- Cross member of a ground dolly that carries one end of a skid of a 760 kg drone. Eight share the craft.
- Datum: middle of its underside, 120 mm over the floor.
- A castor at each end, x = ±280 mm, with an M12 stem 25 mm long from the underside up; its lock nut is 14.4 mm high. The wheel stands 34 mm off the stem's axis and swivels all round.
- The skid, a 45 mm tube, lies across the top at x = 0.
- Two roller hangers, 40 mm wide, are joined to the underside at x = -182 and 97.
- On an uneven floor one member may take double its share: 1.9 kN at the middle.
- Pushed by hand over concrete, sometimes wet. 16 a year.

This is a beam on two castors with its load in the middle. The stems are 560 mm apart, but with both wheels swung outward the span is 628 mm, and 1.9 kN makes 298 N m at most. A flat bar shape, 50 x 10 mm, has a section modulus of 833 mm³, so it sees about 358 MPa. S355 yields at 355 MPa, so in that steel the strap misses by 3 MPa and may stay bent; at the normal share it is about 180 MPa. So I have it cut from S460 instead, which leaves a factor of 1.28 against yield.

I can't simply go thicker. The castor's stem is 25 mm long and the nut needs 14.4 mm, so 10 mm of plate leaves 0.6 mm over.

The 50 mm width leaves 5 mm on each side of the hangers for a fillet weld. The length is 610 mm, 25 mm past each stem, with 10 mm corners. It is laser-cut with both 12.5 mm stem holes, then welded and painted.

The part in CadQuery (millimetres):

```python
"""Dolly strap. The origin is on the floor, 120 mm below the middle of the underside."""

import cadquery as cq

DOLLY_TRACK = 560
CASTOR_H = 120
STRAP_W = 50
STRAP_T = 10  # of S460; S355 would yield under a double share

strap = (
    cq.Workplane("XY", origin=(0, 0, CASTOR_H))
    .rect(DOLLY_TRACK + STRAP_W, STRAP_W)
    .extrude(STRAP_T)
    .edges("|Z")
    .fillet(10)
    .faces(">Z")
    .workplane(origin=(0, 0, 0))
    .pushPoints([(-DOLLY_TRACK / 2, 0), (DOLLY_TRACK / 2, 0)])
    .hole(12.5)
)

result = strap
```
